Background: a drone's legs plug in under its flat centre plate, each leaning 24.8° from the vertical. Design the piece between leg and plate. Origin where the leg's axis meets the plate's underside; distances run down that axis.
- Leg: 25 mm tube, its end 20 mm down. A level M5 bolt, square to the leg, crosses it at 40 mm.
- Plate: three M5 screws from above, reaching 7 mm below it, on an 11 mm radius in the plate's plane. One lies outward, the way the leg leans; the others 135° either side.
- The piece passes a 48 mm hole in a shell floor that lies 3 to 5 mm under the plate.
- Loads: landing, 295 N upward at the foot, 225 mm sideways; snagged hose, 175 N downward.
- Wet. 800 a year.

Everything but the seat and the cross hole is round about the leg's axis, so this is a turned piece in 6061-T6. Only the slanted seat is milled, on an angle plate, where the three holes are tapped in the same set-up.

The 38 mm head gives the screws their seat and still passes the shell's hole. Threads run 9.4 mm deep for 7 mm of screw. The landing puts 295 N × 225 mm = 66 N m on the seat. Levered about its outer edge, that is about 1.1 kN in each inner screw, light for M5.

Below the head a 31 mm barrel holds 32 mm of leg in a 25.1 mm bore. Its 3 mm wall sees 64 N m / 1,670 mm³ = 38 MPa. The bolt hole is level, so it sits on the neutral axis and costs hardly any strength. The bore's mouth is chamfered to lead the tube in.

The model, in build123d:

```python
"""Leg socket. z runs up the leg's axis from the plate's underside, so distances down the leg are negative; x is level, and y points to the side that the leg leans to."""

import math
from build123d import *

FLIP = Rot(180, 0, 0)
CLEAR = {3: 3.4, 4: 4.5, 5: 5.5, 6: 6.6}  # clearance holes
PITCH = {3: 0.5, 4: 0.7, 5: 0.8, 6: 1, 8: 1.25, 16: 1.5}


def tapped(d, engaged):
    """Depth of a blind hole for a screw that reaches so far into it."""
    return engaged + 3 * PITCH[d]


def polar(radius, angles):
    return [(radius * math.cos(math.radians(a)), radius * math.sin(math.radians(a))) for a in angles]


ARM_Z = 534
PLATE_T = 3
PLATE_GAP = 57
LOWER_PLATE_Z = ARM_Z - PLATE_GAP / 2 - PLATE_T
LEG_D = 25
SLEEVE_D = 30
LEG_TOP = Vector(150, 106, LOWER_PLATE_Z)  # where the leg's axis meets the lower plate
LEG_FOOT = Vector(246, 310, SLEEVE_D / 2)  # where the axes of leg and skid meet
LEG_WAY = (LEG_FOOT - LEG_TOP).normalized()
LEG_LEAN = LEG_WAY.get_angle(Vector(0, 0, -1))
SOCKET_HEAD_D, SOCKET_HEAD_L, SOCKET_D, SOCKET_L, SOCKET_FLOOR, SOCKET_BOLT_Z, SOCKET_PLAY = 38, 16, 31, 52, 20, -40, 0.1
SOCKET_SCREWS = polar(11, (90, 225, 315))  # in the seat's plane; the first lies outward, the way the leg leans


def turned(*points):
    """A solid of revolution about z from the corners (diameter, z) of its section."""
    with BuildPart() as part:
        with BuildSketch(Plane.XZ):
            Polygon(*((d / 2, z) for d, z in points), align=None)
        revolve(axis=Axis.Z)
    return part.part


SOCKET_SEAT = Rot(-LEG_LEAN, 0, 0)  # the lower plate's underside, seen from a socket


def socket_section():
    return [(SOCKET_D - 1, -SOCKET_L), (SOCKET_D, 0.5 - SOCKET_L), (SOCKET_D, -SOCKET_HEAD_L - 3.5), (SOCKET_HEAD_D, -SOCKET_HEAD_L), (SOCKET_HEAD_D, 10)]


with BuildPart() as socket:
    add(turned((0, -SOCKET_L), *socket_section(), (0, 10)))
    split(bisect_by=Plane(SOCKET_SEAT), keep=Keep.BOTTOM)
    with Locations(Pos(0, 0, -SOCKET_L) * FLIP):
        CounterSinkHole((LEG_D + SOCKET_PLAY) / 2, LEG_D / 2 + 0.5, SOCKET_L - SOCKET_FLOOR, 90)
    with Locations(Pos(0, 0, SOCKET_BOLT_Z) * Rot(0, 90, 0)):
        Hole(CLEAR[5] / 2)
    with Locations(*(SOCKET_SEAT * Pos(x, y) for x, y in SOCKET_SCREWS)):
        Hole(5 / 2, tapped(5, 7))

result = socket.part
```
